A service door covers the main switch, charging socket and key switch in the side of an outdoor robot.
- Opening: 160 × 78 in a flat, powder-coated side panel 2 thick. Datum: its middle, x towards the rear.
- Hinge: aluminium, without screw holes. Its knuckle fills the opening from x −80 to −74 over a height of 60, centred on the middle, and its leaf lies behind the door.
- Lock: a round 16 mm threaded body at x 46, 11 above the middle, clamped by a nut.
- A foam seal behind the door is squeezed from 4 to 3 when the lock draws it in.
- The outside should lie flush with the panel and leave nothing to pry at.
- Opened by hand a few times a day, in rain and sun.
- Yearly need: 100.

The door has to fill its opening closely, lie flush and carry a lock. A flat plate of the panel's own thickness, 2 mm, does that with no fold. The hinge leaf is aluminium and has no holes, so it is welded on; that makes the door aluminium too, and 5052 welds well.

The plate is 158 × 76. It leaves 1 mm above, below and at the lock's end, and 0.5 at the hinge's knuckle. Powder takes about 0.08 off each edge, so the door still swings free, while a 1 mm gap gives a screwdriver little hold.

A plate that ended at the knuckle over its full height would miss this at the hinge's corners: the knuckle is 60 high in an opening of 78, so a hole 6.5 wide and 9 high would stay open above it and another below, and a screwdriver would get behind the door there. So the plate runs out to x −79, with a notch 5.5 deep and 62 high round the knuckle; that leaves 1 mm in these corners too. They reach 2 past the hinge's axis and dip inward as the door opens, but by under 1 mm, and the seal keeps 3 free behind the door.

The lock's hole is 16.3, for a 16 mm body. The corners have a radius of 1.

It is laser-cut and then tumbled, because hands touch its edges. Coating follows once the hinge is welded.

CAD program (build123d, mm):

```python
"""Door."""

from build123d import *

SHEET = 2
DOOR_X, DOOR_Z, DOOR, DOOR_GAP = -390, 429, (160, 78), 1
KNUCKLE, KNUCKLE_L = 6, 60  # the hinge's, across and along the door's edge
LOCK_AT = (-436, 440)
LOCK_THREAD = 16
HERE = Location()


def turned(*profile, mode=Mode.ADD):
    """Revolves a profile of (diameter, z) about z; a third number chamfers that corner."""
    points, outline = [Vector(p[0] / 2, p[1]) for p in profile], []
    for k, (point, corner) in enumerate(zip(points, profile)):
        beside = (points[k - 1], points[(k + 1) % len(points)])
        outline += [point + (other - point).normalized() * corner[2] for other in beside] if len(corner) > 2 else [point]
    with BuildSketch(Plane.XZ) as section:
        Polygon(*outline, align=None)
    revolve(section.sketch, Axis.Z, mode=mode)


def slab(outline, z0, z1, r=0, place=HERE, mode=Mode.ADD):
    """Extrudes a polygon, or a rectangle of (length, width), with corners of radius r."""
    with BuildSketch(Plane(place).offset(z0)) as shape:
        Polygon(*outline, align=None) if len(outline) > 2 else Rectangle(*outline)
        if r:
            fillet(shape.vertices(), r)
    extrude(shape.sketch, z1 - z0, dir=Plane(place).z_dir, mode=mode)


def sunk(places, *profile):
    with BuildPart() as cutter:
        turned(*profile)
    with Locations(*places):
        add(cutter.part, mode=Mode.SUBTRACT)


def holes(places, d, depth=SHEET):
    sunk(places, (0, 0.5), (d, 0.5), (d, -depth), (0, -depth))


with BuildPart() as door:
    end, top = DOOR[0] / 2 - DOOR_GAP, DOOR[1] / 2 - DOOR_GAP
    notch = (KNUCKLE + DOOR_GAP / 2 - DOOR[0] / 2, KNUCKLE_L / 2 + DOOR_GAP)  # round the hinge's knuckle
    half = [(end, top), (-end, top), (-end, notch[1]), notch]
    slab([(x, s * y) for s in (1, -1) for x, y in half[::s]], -SHEET, 0, 1)
    holes([Pos(DOOR_X - LOCK_AT[0], LOCK_AT[1] - DOOR_Z)], LOCK_THREAD + 0.3)

result = door.part
```
